- Left lower leg of a running robot; 30 a year.
- Datum: knee axis in the leg's mid-plane; x back, y outward, z down.
- Knee: 20 mm shaft; bearing rings clamp this part at y ±24.
- Knee rod, 20 mm wide, on a 20 mm pin at x −18.6, z −39.9: up to 23 kN.
- Two ankle drives, 72 mm across, fill y −25 to 66, with axes at z 88 and 165. The upper mounts at y 66 and faces outward, the lower at y −25 and faces inward. Each has a 60 mm pilot, 2 mm proud, and on a 66 mm circle eight M3 threads and, at the front, a 3 mm dowel. Each turns a crank on a 46.5 mm hub; the cranks run 1 mm off this part, from y 73 outward and from y −32 inward. Only the boss at each crank's end, 42 to 58 mm from the drive's axis, starts 3 mm nearer, at y 70 and y −29.
- Their motors, y −7 to 48, shed their heat into this part.
- Ankle, z 440: 15 mm pin in bushes 17 mm outside, round a joint 32 mm wide; 4.6 kN.
- A 6 mm cable crosses between the drives. Another, 6.6 mm, comes from the knee and is tied to an M3 post on the inner face, y −20, at x −22, z 52.
- Stops: a lug in the thigh meets this part's outline at knee bends of −4° and 131.5°, and the raised foot lands on the fork's floor, z 408.

One block of 7075 does three jobs: limb, motor mount and heat sink. At 30 a year it is milled from billet.

The drives lie in 72.06 mm bores, close enough for heat-conducting paste to fill the gap. Their axes are 77 mm apart, which leaves 4.9 mm of metal between. Thin sleeves run out to y 50, past the lower drive's motor.

At the top, a clevis 20.6 mm wide takes the rod. Its cheeks are 9.7 mm thick, so the pin presses with 23,000/(2 × 9.7 × 20) = 59 MPa. Small bosses reach y ±24 for the bearings.

Below the drives the shank narrows to an I-section with a 3 mm web. It widens again to a fork, 32.2 mm inside, with 8 mm cheeks: the bushes see 4,600/(2 × 15 × 8) = 19 MPa.

Two 15 mm holes pass between the drives, one of them for the cable.

The part in CadQuery (millimetres):

```python
"""Left shank. Here z points up from the knee axis. The right shank is drawn first, with y outward, and then mirrored, so the left one's outward side is -y."""

import math
import cadquery as cq

SHANK = 440
LEFT, RIGHT = -1, 1
PILOT = 0.04
TIGHT = 0.03  # interference of a dowel or bush in its reamed hole
LEAD_IN = 0.4
NIP = 0.03  # by which a link squeezes each ring of a crossed roller bearing, before it seats
CLEARANCE = {3: 3.4}  # ISO 273, medium
COUNTERBORE = {3: 6}
BALL_BEARINGS = {"4204": (20, 47, 18)}  # ISO 15: bore, outside, width
CORNER = 5.5

# the ankle's drive module
ANKLE_OD, ANKLE_BORE, ANKLE_OUTER = 72, 35, 60
ANKLE_PROUD, ANKLE_PLATE = 2, 6
ANKLE_SCREW, ANKLE_SCREWS, ANKLE_DOWEL = 3, 8, 3
ANKLE_RACE = (ANKLE_BORE + ANKLE_OUTER) / 2  # circle of the crossed rollers
ANKLE_MOUNT_R = (ANKLE_OD + ANKLE_OUTER) / 4

KNEE_LEVER, LEVER_LEAN = 44, 25  # parallelogram: arm, and its lean forward of the straight leg
ROD_PIN = 20
ROD_W = 20
CLEVIS_Y, LEVER_END = ROD_W / 2 + 0.3, ROD_PIN / 2 + 6
KNEE_SHAFT, *KNEE_BEARING = BALL_BEARINGS["4204"]
KNEE_BOSS_Y = (22, 42)
ANKLE_DRIVES, ANKLE_BARREL = (88, 165), 39.5
SHANK_Y = (72, -31)  # the faces under the two cranks. Both drives stand outward, so that the inner crank leaves the other leg room
SLEEVE_Y, PASTE = 50, 0.06  # end of the lower barrel, past its stator; play of the housings in their bores, filled with heat-conducting paste
ANKLE_SEATS = [cq.Plane(origin=(0, y - way * ANKLE_PLATE, -z), xDir=(-1, 0, 0), normal=(0, way, 0)) for way, y, z in zip((1, -1), SHANK_Y, ANKLE_DRIVES)]
SHANK_HEAD, HEAD_Y, FORK_R, FORK_Y = 28, 20, 17, (16.1, 24.1)
SHANK_FLANK = [(HEAD_Y, 60, 0), (HEAD_Y, -220, 0), (17, -250, 90), (14, -350, 90), (FORK_Y[1], -392, 30), (FORK_Y[1], -465, 0)]  # y, z, radius
SHANK_POCKET, SHANK_WEB = [(-32, -207), (31, -207), (24.5, -275, 90), (16, -394), (-25, -394), (-28.5, -262, 90)], 3
HEAD_POCKET = [(-29, -28), (-31, -46), (29, -46), (27, -28)]
SHANK_TIE, SHANK_WAY = (-22, -52), (28, -sum(ANKLE_DRIVES) / 2, 15)  # x and z of the knee lead's post; x, z and diameter of the ways between the drives
PITCH_PIN = 15
FORK_DEPTH = 32


def flank(y):
    """Sketches in x and z; it faces -y."""
    return cq.Workplane("XZ", origin=(0, y, 0))


def polar(r, degrees):
    return r * math.cos(math.radians(degrees)), r * math.sin(math.radians(degrees))


def belt(sketch, circles):
    """The outline that runs anticlockwise round circles (x, y, radius); a negative radius is a hollow."""
    tangents = []
    for (x0, y0, r0), (x1, y1, r1) in zip(circles, circles[1:] + circles[:1]):
        tangents.append(math.degrees(math.atan2(y1 - y0, x1 - x0) - math.acos((r0 - r1) / math.hypot(x1 - x0, y1 - y0))))

    def on(c, a):
        dx, dy = polar(c[2], a)
        return c[0] + dx, c[1] + dy

    for k, c in enumerate(circles):
        come, go = tangents[k - 1], tangents[k]
        sweep_angle = (go - come) % 360 if c[2] > 0 else -((come - go) % 360)
        start = on(c, come)
        sketch = sketch.lineTo(*start) if k else sketch.moveTo(*start)
        sketch = sketch.threePointArc(on(c, come + sweep_angle / 2), on(c, go))
    return sketch.close()


def outline(sketch, corners, radius=0):
    """A polygon whose corners (x, y) or (x, y, radius) are rounded."""
    points = [cq.Vector(c[0], c[1]) for c in corners]
    for k, (p, corner) in enumerate(zip(points, corners)):
        r = corner[2] if len(corner) > 2 else radius
        u, v = (points[k - 1] - p).normalized(), (points[(k + 1) % len(points)] - p).normalized()
        half = u.getAngle(v) / 2
        start, end = p + u * (r / math.tan(half)), p + v * (r / math.tan(half))
        sketch = sketch.lineTo(start.x, start.y) if k else sketch.moveTo(start.x, start.y)
        if r:
            middle = p + (u + v).normalized() * (r / math.sin(half) - r)
            sketch = sketch.threePointArc((middle.x, middle.y), (end.x, end.y))
    return sketch.close()


def drive_seat(link, at):
    """Cuts a module's seat in a link: the bearing's outer ring is its pilot, and the link's lip clamps that ring."""
    pilot = cq.Workplane(at).circle((ANKLE_OUTER + PILOT) / 2).extrude(ANKLE_PROUD - NIP)
    return (
        link.cut(pilot)
        .copyWorkplane(cq.Workplane(at).workplane(offset=ANKLE_PLATE))
        .pushPoints([(0, 0)])
        .hole(ANKLE_RACE + 2, ANKLE_PLATE)
        .polarArray(ANKLE_MOUNT_R, 180 / ANKLE_SCREWS, 360, ANKLE_SCREWS)
        .cboreHole(CLEARANCE[ANKLE_SCREW], COUNTERBORE[ANKLE_SCREW], ANKLE_SCREW + 0.2, ANKLE_PLATE)
        .pushPoints([(ANKLE_MOUNT_R, 0)])
        .hole(ANKLE_DOWEL + 0.02, ANKLE_PLATE)
    )


LEVER_AT = polar(KNEE_LEVER, 90 + LEVER_LEAN)  # x, z of the rod's pins from their axes, with the leg straight


def right_shank():
    """It is the heat sink of both ankle motors, whose housings lie in its bores on paste."""
    (upper, lower), wide, barrel, (way_x, way_z, way_d) = ANKLE_DRIVES, SHANK_Y[0], ANKLE_BARREL - 0.5, SHANK_WAY

    shank = belt(
        flank(wide),
        [(*LEVER_AT, LEVER_END), (0, -upper, ANKLE_BARREL), (0, -lower, ANKLE_BARREL), (-232, -262, -200), (-4, -405, 24), (0, -SHANK, FORK_R),
         (228, -275, -200), (0, -lower, ANKLE_BARREL), (0, -upper, ANKLE_BARREL), (0, 0, SHANK_HEAD)],
    ).extrude(2 * wide)
    sides = outline(cq.Workplane("YZ"), SHANK_FLANK + [(-y, z, r) for y, z, r in SHANK_FLANK[::-1]])
    clevis = outline(cq.Workplane("YZ"), [(-CLEVIS_Y, 70), (-CLEVIS_Y, -24, 6.3), (CLEVIS_Y, -24, 6.3), (CLEVIS_Y, 70)])  # clevis for the knee rod
    fork = outline(cq.Workplane("YZ"), [(-FORK_Y[0], -470), (FORK_Y[0], -470), (FORK_Y[0], FORK_DEPTH - SHANK, 6.3), (-FORK_Y[0], FORK_DEPTH - SHANK, 6.3)])
    shank = (
        shank.intersect(sides.extrude(SHANK, both=True))
        .cut(clevis.extrude(SHANK, both=True))
        .cut(fork.extrude(SHANK, both=True))
    )

    for s in (LEFT, RIGHT):
        boss = flank(s * HEAD_Y).circle((KNEE_SHAFT + 6) / 2).extrude(-s * (KNEE_BOSS_Y[1] - KNEE_BEARING[1] - HEAD_Y))
        shank = shank.union(boss)
        for pocket in (SHANK_POCKET, HEAD_POCKET):
            shank = shank.cut(outline(flank(s * SHANK_WEB / 2), pocket, CORNER + 1).extrude(-s * wide))

    sleeve = belt(
        flank(SLEEVE_Y),
        [(0, -upper, barrel), (-way_x, way_z, -way_d / 2 - 0.8), (0, -lower, barrel), (way_x, way_z, -way_d / 2 - 0.8)],
    ).extrude(SLEEVE_Y)
    shank = shank.union(sleeve)
    for seat, root in zip(ANKLE_SEATS, (SLEEVE_Y, HEAD_Y)):
        start = root - abs(seat.origin.y)
        shank = shank.union(cq.Workplane(seat).workplane(offset=start).circle(barrel - 0.5).extrude(ANKLE_PLATE - start))
    for seat in ANKLE_SEATS:
        shank = shank.cut(cq.Workplane(seat).circle((ANKLE_OD + PASTE) / 2).extrude(-2 * wide))
        shank = drive_seat(shank, seat)

    shank = shank.copyWorkplane(flank(-HEAD_Y)).pushPoints([SHANK_TIE]).hole(3, 8)
    shank = (
        shank.copyWorkplane(flank(-wide))
        .pushPoints([(0, 0)])
        .hole(KNEE_SHAFT + 0.02)
        .pushPoints([(0, -SHANK)])
        .hole(PITCH_PIN + 2 - TIGHT)
        .pushPoints([(-way_x, way_z), (way_x, way_z)])
        .hole(way_d)
    )
    return (
        shank.copyWorkplane(cq.Workplane("ZX", origin=(0, HEAD_Y, 0)))
        .pushPoints([(LEVER_AT[1], LEVER_AT[0])])
        .cskHole(ROD_PIN - TIGHT, ROD_PIN - TIGHT + 2 * LEAD_IN, 90)
    )


result = right_shank().mirror("XZ")
```
